- Ten packaging cells a year use four of these each, so 40 are needed.
- Purpose: tubes 29 mm across ride in open pockets round the end pulley of a conveyor, from the upper run to the lower. Four of these parts, side by side, stop them falling out.
- Datum: the pulley's axis in its outermost position. Belt tensioning can leave the pulley up to 8 mm further back, towards the conveyor.
- Pockets: their corners sweep a radius of 104.1 mm about the pulley; the rims of their walls stand at 102.4 mm.
- Hand-over: below the axis the tubes pass onto a plate. Its top lies 107 mm under the axis and its edge 1 mm back from it.
- Carriers: three 10 mm stainless steel rods parallel to the axis, on a radius of 116 mm, at 0° (pointing away from the conveyor) and at 60° above and below.
- Load: four tubes of 150 g at once, 6 N. Dry room.

Tubes need holding only while they go round, so the part is half a ring, open towards the conveyor. Its inner radius of 106 mm clears the pockets by 1.9 mm. With the pulley 8 mm back, a tube can move out until its centre is 106 + 8 - 14.5 = 99.5 mm from the pulley's axis, still inside the 102.4 mm rims. At the lower end the inner edge lies 1 mm above the plate's top, so tubes step down onto it.

It is laser-cut from 5 mm stainless steel 304, flat and without tooling. The same steel as the rods lets it be welded to them. The three holes are 10.2 mm, to slide over the rods.

The ring is 20 mm wide, which leaves 4.9 mm beside each hole. Strength doesn't decide it: all 6 N on the lower end, 58 mm beyond the last hole, give 6 x 58 / 289 = 1.2 MPa there.

The model, in FreeCAD:

```python
"""Hoop."""

import math
import FreeCAD as App
import Part
from FreeCAD import Vector

HOOP_R, HOOP_W, HOOP_RODS = 106, 20, (-60, 0, 60)


def polar(radius, degrees):
    return radius * math.cos(math.radians(degrees)), radius * math.sin(math.radians(degrees))


rim = HOOP_R + HOOP_W
profile = Part.Wire([
    Part.Arc(Vector(0, -rim, 0), Vector(rim, 0, 0), Vector(0, rim, 0)).toShape(),
    Part.LineSegment(Vector(0, rim, 0), Vector(0, HOOP_R, 0)).toShape(),
    Part.Arc(Vector(0, HOOP_R, 0), Vector(HOOP_R, 0, 0), Vector(0, -HOOP_R, 0)).toShape(),
    Part.LineSegment(Vector(0, -HOOP_R, 0), Vector(0, -rim, 0)).toShape(),
])
piece = Part.Face(profile).extrude(Vector(0, 0, 5))
for angle in HOOP_RODS:
    x, y = polar(rim - HOOP_W / 2, angle)
    piece = piece.cut(Part.makeCylinder(5.1, 7, Vector(x, y, -1)))

result = piece
Part.show(result)
```
